The same pin serves both nose joints of a hand press's toggle. The worse joint is given here, measured from the mid-plane of the stack.

- Two handle walls, centred 3 mm either side, push with 1.25 kN each.
- Two rollers, centred 5.7 mm either side, push at right angles to that with 0.9 kN each.
- Two 2.5 mm head plates, centred 8.65 mm either side, carry it all. Their outer faces are 19.8 mm apart.
- Holes are 5 mm, shaved; play should be about 0.1 mm. At the other joint the pin slides in slots 5.2 mm wide.
- Everything turns freely on the pin. It goes in from the front, and a DIN 6799 size 4 clip closes it behind.
- 40,000 a year, greased, used outdoors.

Bending decides this pin. The walls push 5.65 mm inside the plates, which makes 7.1 N·m, and the rollers add 2.7 N·m at right angles: 7.5 N·m together. On a 4.9 mm shank that is about 650 MPa. Soft cold-heading steel would bend, so it is 42CrMo4, hardened after forming. The hardness also suits the sliding joint.

The 4.9 mm shank gives the 0.1 mm of play in the shaved holes. It is cold headed, with a head 7.3 mm across and 2 mm high.

The clip's groove is rolled, 4 mm in diameter. It starts 20.1 mm under the head, so the stack keeps 0.3 mm of end float and the joint cannot bind. Another 1.5 mm of shank beyond the groove backs up the clip, and its end is chamfered to find the holes.

The part in CadQuery (millimetres):

```python
"""Toggle pin. z = 0 is under the head, 9.9 mm in front of the stack's mid-plane; the shank points to -z, the rear."""

import cadquery as cq

PLATE_T = 2.5
TONGUE = 14.8  # between the head plates
HEAD_T = TONGUE + 2 * PLATE_T
PIN_PLAY = 0.1
BIG_HOLE = 5
BIG_PIN = BIG_HOLE - PIN_PLAY
BIG_HEAD = (7.3, 2)
BIG_CLIP = (4, 9, 0.7)
PIN_END, END_FLOAT = 1.5, 0.3  # beyond the clip's groove; axial play
BREAK = 0.4


def shank(d, grip, clip):
    """Corners of a pin's shank from its tip to z = 0, with the groove for a DIN 6799 clip."""
    r, (groove, _, thick) = d / 2, clip
    z0, z1 = -grip - END_FLOAT, -grip - END_FLOAT - thick - 0.05
    return [
        (0, z1 - PIN_END),
        (r - BREAK, z1 - PIN_END),
        (r, z1 - PIN_END + BREAK),
        (r, z1),
        (groove / 2, z1),
        (groove / 2, z0),
        (r, z0),
        (r, 0),
    ]


pin = BIG_PIN
grip = HEAD_T
head = BIG_HEAD
clip = BIG_CLIP

d, h = head

result = (
    cq.Workplane("XZ")
    .polyline([*shank(pin, grip, clip), (d / 2, 0), (d / 2, h), (0, h)])
    .close()
    .revolve(360, (0, 0, 0), (0, 1, 0))
    .faces(">Z")
    .edges()
    .fillet(0.5)
)
```
